This is the upper hull of a 6 kg pool robot, closing a chamber under 2 kPa suction in sunlit, chlorinated water; 30,000 a year. In mm, with x left, y tailward from the front axle and z up from the floor, it meets the lower hull's rim at z 111, which has a 3 mm tongue, and eight posts at (±100, −48, 148), (±146.5, 128, 162), (±134, 270, 158) and (±40, 290, 116). Wheels of radius 86 and 66 turn at y 0 and 250, outward from x 127 and 164; a 223 × 163 basket centred at y 171 lifts out under a lid pivoting at y 292, z 177. The pump's 51 × 29 oval ends at y −24.5, z 173 and must stop a 5.6 mm probe. Also mounted are a switch (0, 17), lamps (±75, 4), keeper (±23, 45), pads (±105, −16 and 22), nose flap (y −53), bumper (x ±33, z 153) and a tail handle that passes on 160 N. A foam float, pushed onto the post at (−100, −48), reaches back to y 39 with its top at z 156, and must be kept from rising.

Sun and 30,000 a year point to ASA, injection moulded with a 3 mm wall. Nearly everything is drawn straight down out of the shell, so the bosses, seats and collars all hang from the top. The bumper's holes at the nose need a slide.

Eight 7 mm bosses meet the posts. If the four rear ones take all of the handle's 160 N, that is 40 N for each screw. The rim is rebated for the tongue, which makes the seam a labyrinth against the suction.

The front arches clear the tyre by 11 mm at its top, and by 5 mm on the inner side at the rim. Thin cheeks close the wheel wells from the chamber. The inner edges of the arches lean 3.5°, so that the mould's halves shut there without rubbing.

A coaming 3 mm high stands round the front and sides of the basket opening, inside the lid's rim. Eight bars cross the outlet and leave slots of at most 5.2 mm, which stop the probe. Two saddles on the rear ledge carry the lid's pivots.

CAD program (build123d, mm):

```python
"""Shell."""

import functools
import math
from build123d import *

WALL = 3  # shell and chassis
DRAFT, SHUT_OFF = 1, 3.5  # degrees; the second where steel shuts on steel
GAP = 0.2  # between the coaming and the lid's rim
CORNER_R = WALL / 2
ROOT_R = 0.8
REAR_Y = 250
SEAM_Z = 111
NOSE_Y = -63
TAIL_Y = 308
WELL_X = 122
SIDE_X = 162
SHELL_PLAN = [(115, NOSE_Y, 12, 1), (160, -36, 25, 0), (177, 0, 50, 0), (180, 45, 70, 1), (170, 108, 80, 5), (172, 150, 90, 6), (189, 228, 120, 6), (190, 268, 16, 2), (124, TAIL_Y, 20, 1)]
SCOOP, SCOOP_DEEP, SCOOP_RAKE = [(116, 121), (160, 131), (205, 147), (246, 168)], 4.2, 44  # foot of the hollow in each flank, and how far its front edge leans
SHOULDER_R = 6
FRONT_ARCH = [(-70, 147.5), (-60, 155.5), (-34, 174.5), (0, 183), (32, 180), (58, 166), (80, 150), (96, 130), (102, SEAM_Z)]
REAR_ARCH = [(146, SEAM_Z), (185, 129), (220, 141), (260, 146), (290, 144)]
HULL_PLAN = [(115, NOSE_Y, 12, 0.3, 1, 0), (WELL_X, -58.8, 4.5, 0.3, 1, 0), (WELL_X, 94, 6, 0.3, 0.25, 0), (170, 104, 8, 1.25, 0.4, 0),
             (171, 146, 60, 1.25, 0.1, 0), (173.4, 164, 4, 1.25, 0.05, 0), (SIDE_X, 168, 2, 1, 0.05, 0), (SIDE_X, 285, 12, 1, 0, 0.8), (123, TAIL_Y, 18, 0.8, 0, 1)]
CHEEK_T, TONGUE_IN, TONGUE_H, SEAM_PLAY = 1.4, 1.55, 3, 0.1  # the chassis has a tongue all round, inside the shell's rim and cheeks
TOWERS = [(s * x, y, z) for x, y, z in ((100, -48, 148), (146.5, 128, 162), (134, 270, 158), (40, 290, 116)) for s in (1, -1)]
OPENING = [(96, 66, 10), (130, 114, 20), (148, 200, 60), (148, 254, 12)]
LID_PLAN = [(17, 58.5, 1), (24, 54, 1), (104, 54, 6), (139, 108, 12), (171, 262, 8), (122, 279, 3), (100.5, 279, 3), (88, 269, 8)]
LID_WALL = 2.8
LID_LEAN = 8
COAMING_H, COAMING_BACK = 3, 255.7  # stands inside the lid's rim and ahead of its cross wall
HINGE_Y = 292
HINGE_Z = 177
LUG_X = 97
LUG_W = 22
TRUNNION_D = 6.5
LEDGE_Z = 168
GRIP_FRONT = 285
GRIP_BACK = 307
LEDGE_Y, GRIP_ROOM_Y, GRIP_ROOM_Z = 276, 263, 135  # fingers go in under the grip and up in front of it
GRIP_SCREWS = [(x, (GRIP_FRONT + GRIP_BACK) / 2) for x in (-85, -75.5, 75.5, 85)]
KEEPER_SCREWS = [(-23, 45), (23, 45)]
PAD_X, PAD_SCREW_YS = 105, (-16, 22)
LAMP_X, LAMP_Y, LAMP_L, LAMP_W, LAMP_Z = 75, 4, 48, 13, 168
KNOB_Y = 17
KNOB_D = 26
KNOB_Z = 187.5
SWITCH_LUG_X = 8.3
FLAP_PEGS = [(x, -53) for x in (-42, -16, 16, 42)]
OUTLET_Y, OUTLET_L, OUTLET_W, OUTLET_Z, OUTLET_TILT = -24.5, 51, 29, 172.8, 27  # under the flap
GUARD_BARS, GUARD_PITCH = 8, 6.3  # slots under 5.3 stop the 5.6 mm finger probe of IEC 61032
BUMPER_Y = -75
BUMPER_Z = 153
BUMPER_SCREW_X = 33
BUMPER_PLACE = Location((0, BUMPER_Y, BUMPER_Z), (90, 0, 0))
FLOAT_Z, FLOAT_H, FLOAT_AT, FLOAT_STOP_Y = 132, 24, TOWERS[1][:2], 4  # over the battery, for trim


def both(half):
    """A whole outline from its +x half."""
    return [*half, *((-p[0], *p[1:]) for p in reversed(half))]


def oblong(length, width, r=0.0, x=0.0, y=0.0):
    return [(x + a * length / 2, y + b * width / 2, r) for a, b in ((1, -1), (1, 1), (-1, 1), (-1, -1))]


def shrunk(points, inset, least=0.3):
    """A counter-clockwise outline (x, y, corner radius) with its sides moved in by one size, or by one for each side; no round corner gets tighter than least."""
    out, count = [], len(points)
    inset = inset if isinstance(inset, list) else [inset] * count
    for k, p in enumerate(points):
        here = Vector(*p[:2])
        a, b = (here - Vector(*points[k - 1][:2])).normalized(), (Vector(*points[(k + 1) % count][:2]) - here).normalized()
        turn = a.cross(b).Z
        spot = here + (b * inset[k - 1] - a * inset[k]) / turn
        r = p[2] if len(p) > 2 else 0
        out.append((spot.X, spot.Y, r and max(r - math.copysign(1, turn) * (inset[k - 1] + inset[k]) / 2, least)))
    return out


def outline(points, z=0.0):
    """A closed wire at height z through corners (x, y, radius)."""
    corners, edges = [], []
    for k, p in enumerate(points):
        here = Vector(p[0], p[1], z)
        a, b = ((Vector(q[0], q[1], z) - here).normalized() for q in (points[k - 1], points[(k + 1) % len(points)]))
        r, half = p[2] if len(p) > 2 else 0, math.acos(a.dot(b)) / 2
        corners.append((here + a * (r / math.tan(half)), here + (a + b).normalized() * (r / math.sin(half) - r), here + b * (r / math.tan(half)), r))
    for (a, mid, b, r), after in zip(corners, corners[1:] + corners[:1]):
        if r:
            edges.append(Edge.make_three_point_arc(a, mid, b))
        edges.append(Edge.make_line(b, after[0]))
    return Wire(edges)


def stack(*rings):
    """A solid with straight sides through outlines, each given as (corners, z)."""
    return Solid.make_loft([outline(*ring) for ring in rings], ruled=True)


def taper(points, z0, z1, draft=DRAFT, inset=0.0):
    """A prism from the outline at z0 that narrows toward z1."""
    if not draft:
        return Solid.extrude(Face(outline(shrunk(points, inset), z0)), (0, 0, z1 - z0))
    return stack((shrunk(points, inset), z0), (shrunk(points, inset + abs(z1 - z0) * math.tan(math.radians(draft))), z1))


def post(x, y, z0, z1, d, draft=0.0):
    """A round post, d across at z0, that narrows toward z1; a negative draft widens it."""
    at, h = Plane((x, y, z0), x_dir=(1, 0, 0), z_dir=(0, 0, math.copysign(1, z1 - z0))), abs(z1 - z0)
    return Solid.make_cone(d / 2, d / 2 - h * math.tan(math.radians(draft)), h, at) if draft else Solid.make_cylinder(d / 2, h, at)


def pilot(x, y, z0, z1, d):
    """The hole for a tapping screw, d across a little way in."""
    return post(x, y, z0, z1, d + 0.1, 0.6)


def block(x0, x1, y0, y1, z0, z1):
    return Solid.make_box(abs(x1 - x0), abs(y1 - y0), abs(z1 - z0), Plane((min(x0, x1), min(y0, y1), min(z0, z1))))


def rib(a, b, z0, z1, t, draft=0.5):
    """A rib from a to b in plan, t thick at z0."""
    way = Vector(*b) - Vector(*a)
    place = Location(((a[0] + b[0]) / 2, (a[1] + b[1]) / 2, 0), (0, 0, math.degrees(math.atan2(way.Y, way.X))))
    return taper(oblong(way.length, t), z0, z1, draft).moved(place)


def slab(curve, corners, x0, x1):
    """A side view (y, z), a smooth curve closed by straight lines through corners, drawn out from x0 to x1."""
    curve, corners = [[Vector(x0, *p) for p in points] for points in (curve, corners)]
    path = [curve[-1], *corners, curve[0]]
    return Solid.extrude(Face(Wire([Edge.make_spline(curve), *(Edge.make_line(p, q) for p, q in zip(path, path[1:]))])), (x1 - x0, 0, 0))


def pair(*shapes):
    return [s for shape in shapes for s in (shape, shape.mirror(Plane.YZ))]


def eased(body, way, r):
    """A body with the edges round its top (1) or its bottom (-1) rounded."""
    return body.fillet(r, max(body.faces(), key=lambda f: f.area * (way * f.normal_at().Z > 0.7)).edges())


def blended(body, parents, r):
    """A body with the edges rounded in which the solids that it was joined or cut from meet."""
    return body.solid().fillet(r, new_edges(*parents, combined=body))


def height(x, y):
    """The top of the shell: a falling nose and tail, a crown across, a hollow beside the lamps, a hump over each front wheel and a ridge along each flank."""
    bell = lambda v: math.exp(-v * v)
    spine = 191 - 33 * math.exp(-(y - NOSE_Y) / 28) - 8.5 * (max(y - 110, 0) / 162) ** 2
    hump, ridge = 17 * bell((abs(x) - 180) / 44) * bell((y + 8) / 62), 11 * bell((abs(x) - 172 - 0.1 * y) / 32) * bell((y - 135) / 105)
    return spine - 10.5 * (x / 170) ** 2 - 3 * bell((abs(x) - 92) / 40) * bell((y + 15) / 45) + hump + ridge


@functools.cache
def deck(rise=0.0):
    """All that lies under the top of the shell, when this is raised square to itself."""
    def spot(x, y):
        normal = Vector(height(x - 0.5, y) - height(x + 0.5, y), height(x, y - 0.5) - height(x, y + 0.5), 1).normalized()
        return Vector(x, y, height(x, y)) + normal * rise
    grid = [[spot(15 * i, -80 + 425 * (j / 30) ** 1.5) for j in range(31)] for i in range(-15, 16)]
    return Solid.extrude(Face.make_surface_from_array_of_points(grid, tol=0.02, min_deg=3), (0, 0, -170))


def seat(x, y):
    """Height of the flat seat that the shell gives to a boss of a trim piece."""
    return round(height(x, y)) - 3


@functools.cache
def shell_body(inset=0.0):
    plan, rings = both(SHELL_PLAN), []
    for z in (100, 155, 210):
        corners = [(x - math.copysign(flank, x) * ((z - 100) / 100) ** 2, y, r) for x, y, r, flank in plan]
        rings.append(outline(shrunk(corners, inset + (z - SEAM_Z) * math.tan(math.radians(1.5))), z))
    body = (Solid.make_loft(rings) & deck(-inset)).solid()
    body = body.fillet(SHOULDER_R - inset, max(body.faces(), key=lambda f: f.area * (f.center().Z > 150)).edges())
    scoop = slab([(y - inset * (k == 0), z - inset) for k, (y, z) in enumerate(SCOOP)], [(SCOOP[-1][0], 199), (SCOOP[0][0] - SCOOP_RAKE - 1.5 * inset, 199)], 150, 200)
    return body.cut(*pair(scoop.cut(taper([p[:3] for p in plan], SEAM_Z, 200, 0.8, inset + SCOOP_DEEP)))).solid()


def shell_recess(inset=0.0):
    """The ledge for grip and hinges, and the room for fingers under the grip."""
    ledge = eased(taper(oblong(2 * (LUG_X + LUG_W + 1.5), 70, 3, y=LEDGE_Y + 35), LEDGE_Z - inset, 200, -2, -inset), -1, CORNER_R + inset)
    fingers = eased(taper(oblong(132, 90, 10, y=GRIP_ROOM_Y + 45), GRIP_ROOM_Z - inset, 205, -2, -inset), -1, CORNER_R + inset)
    return blended(ledge.fuse(fingers), [ledge, fingers], CORNER_R + 0.5) if inset == WALL else ledge.fuse(fingers)


def arches(lift=0.0):
    """The wheel arches; their inner edges lean, since the mould shuts there."""
    front = slab([(y, z + lift) for y, z in FRONT_ARCH], [(FRONT_ARCH[-1][0] + 1, 90), (-120, 90), (-120, FRONT_ARCH[0][1] + lift)], 100, 240)
    rear = slab([(y, z + lift) for y, z in REAR_ARCH], [(360, REAR_ARCH[-1][1] + lift), (360, 90), (REAR_ARCH[0][0] - 30, 90)], 100, 240)
    front, rear = (arch.split(Plane(Location((x - lift, 0, SEAM_Z), (0, 90 + SHUT_OFF, 0)))) for arch, x in ((front, WELL_X), (rear, SIDE_X)))
    return pair(front.cut(taper([p[:3] for p in both(SHELL_PLAN)], 158, 200, -DRAFT, 8.5 + lift)), rear)


def hull_rim():
    return [p[:3] for p in both(HULL_PLAN)]


def stadium(length, width, x, y, along="x"):
    return oblong(*((length, width) if along == "x" else (width, length)), width / 2 - 0.2, x, y)


def outlet_plane(drop=0.0):
    return Plane((0, OUTLET_Y, OUTLET_Z - drop), x_dir=(1, 0, 0), z_dir=(0, -math.sin(math.radians(OUTLET_TILT)), math.cos(math.radians(OUTLET_TILT))))


def outlet(inset, draft):
    """The oval of the pump's outlet, upright through the nose."""
    ends = [(z, inset + (z - OUTLET_Z) * math.tan(math.radians(draft))) for z in (155, 196)]
    return Solid.make_loft([Wire([Edge.make_ellipse(OUTLET_L / 2 - k, OUTLET_W / 2 - k, Plane((0, OUTLET_Y, z)))]) for z, k in ends], ruled=True)


def trim_seats():
    return [*KEEPER_SCREWS, *((s * PAD_X, y) for s in (1, -1) for y in PAD_SCREW_YS)]


skin, room, middle, recess = shell_body(), shell_body(WALL), shell_body(WALL / 2), shell_recess(WALL)
with BuildPart() as shell:
    add(skin.cut(shell_recess()))
    add(blended(room.cut(recess), [room, recess], CORNER_R), mode=Mode.SUBTRACT)
    add([block(-250, 250, -100, 400, 50, SEAM_Z), *arches()], mode=Mode.SUBTRACT)
    # Cheeks close the wheel wells; bosses, collars and seats hang from the top
    rebate = TONGUE_IN - SEAM_PLAY
    band = taper(hull_rim(), SEAM_Z, 202, -0.5, rebate - CHEEK_T).cut(taper(hull_rim(), SEAM_Z, 202, 0.5, rebate))
    cheeks = [band & block(110, 200, y0, y1, 100, 210) for y0, y1 in ((-70, 118), (132, 300))]
    bosses = [post(x, y, z, 196, 7, -0.5) for x, y, z in TOWERS]
    seats = [post(x, y, seat(x, y) - 2.5, 196, 11, -DRAFT) for x, y in trim_seats()]
    seats += [post(x, y, seat(x, y) - 2.5, 196, 7.5, -DRAFT) for x, y in FLAP_PEGS]
    seats += [post(0, KNOB_Y, KNOB_Z - WALL, 196, KNOB_D + 4, -DRAFT)]
    collars = pair(taper(stadium(LAMP_L + 4.6, LAMP_W + 4.6, LAMP_X, LAMP_Y, "y"), LAMP_Z + 1.5, 196, -0.5))
    collars += [outlet(-2.5, -0.5).split(outlet_plane())]
    ribs = pair(*(rib((x, HINGE_Y - 4), (x, TAIL_Y), LEDGE_Z - 11, 196, 1.6, -0.5) for x in (LUG_X + 5, LUG_X + LUG_W - 5)))  # under the heels of the lid
    ribs += [rib((FLOAT_AT[0], FLOAT_STOP_Y - 6), (FLOAT_AT[0], FLOAT_STOP_Y + 6), FLOAT_Z + FLOAT_H + 0.3, 196, 1.6, -0.5)]
    inside = middle.cut(shell_recess(WALL / 2))
    add([inside & s for s in pair(*cheeks)])
    fillet([e for e in shell.edges(Select.NEW) if e.length > 90 and e.center().Z > REAR_ARCH[-1][1]], ROOT_R)
    add([inside & s for s in collars])
    fillet(shell.edges(Select.NEW), ROOT_R)
    add([inside & s for s in (*bosses, *seats, *ribs)])
    add(taper(hull_rim(), SEAM_Z - 1, SEAM_Z + TONGUE_H + 0.3, 2, rebate - 0.05), mode=Mode.SUBTRACT)
    coaming = taper(both(LID_PLAN), 165, 205, LID_LEAN, LID_WALL - 3 + GAP) & block(-200, 200, 0, COAMING_BACK, 160, 210)
    add(coaming.cut(taper(both([*LID_PLAN[:4], (170.5, COAMING_BACK + 4, 8)]), 165, 205, -0.5, 5.5)) & deck(COAMING_H) - deck(-1))
    # Openings
    add(taper(both(OPENING), 160, 200, 0) & deck(1) - deck(-WALL - 1), mode=Mode.SUBTRACT)
    add(pair(taper(stadium(LAMP_L + 0.4, LAMP_W + 0.4, LAMP_X, LAMP_Y, "y"), LAMP_Z, 196, DRAFT)), mode=Mode.SUBTRACT)
    guard = [rib((x, -50), (x, -5), 154, 200, 1.1, -0.5) for x in (GUARD_PITCH * (k - (GUARD_BARS - 1) / 2) for k in range(GUARD_BARS))]
    add(outlet(0, 0.5).cut(*guard), mode=Mode.SUBTRACT)
    add([post(0, KNOB_Y, KNOB_Z, 196, KNOB_D + 1, -DRAFT), post(0, KNOB_Y, 180, 196, 10.3), post(SWITCH_LUG_X, KNOB_Y, 180, 196, 2.9)], mode=Mode.SUBTRACT)
    add(pair(post(SIDE_X + 2, REAR_Y + 2, 170, 190, 2.5)), mode=Mode.SUBTRACT)  # let the air out from over the rear wheels
    add([s for x, y in trim_seats() for s in (post(x, y, seat(x, y), 200, 6.6, -DRAFT), post(x, y, 165, 200, 3.2))], mode=Mode.SUBTRACT)
    add([post(x, y, 150, 200, 4, -0.5) for x, y in FLAP_PEGS], mode=Mode.SUBTRACT)
    add([pilot(x, y, z, z + (20 if z > 160 else 16), 2.8) for x, y, z in TOWERS], mode=Mode.SUBTRACT)
    add([post(x, y, 160, 175, 3.8) for x, y in GRIP_SCREWS], mode=Mode.SUBTRACT)
    add([post(x, 0, -20, 0, 3.8).moved(BUMPER_PLACE) for x in (-BUMPER_SCREW_X, BUMPER_SCREW_X)], mode=Mode.SUBTRACT)
    # Saddles for the lid's trunnions
    add(pair(taper(oblong(2.6, 7, 0, LUG_X - 5.6, HINGE_Y), LEDGE_Z, HINGE_Z - TRUNNION_D / 2 - 0.1)))

result = shell.part
```
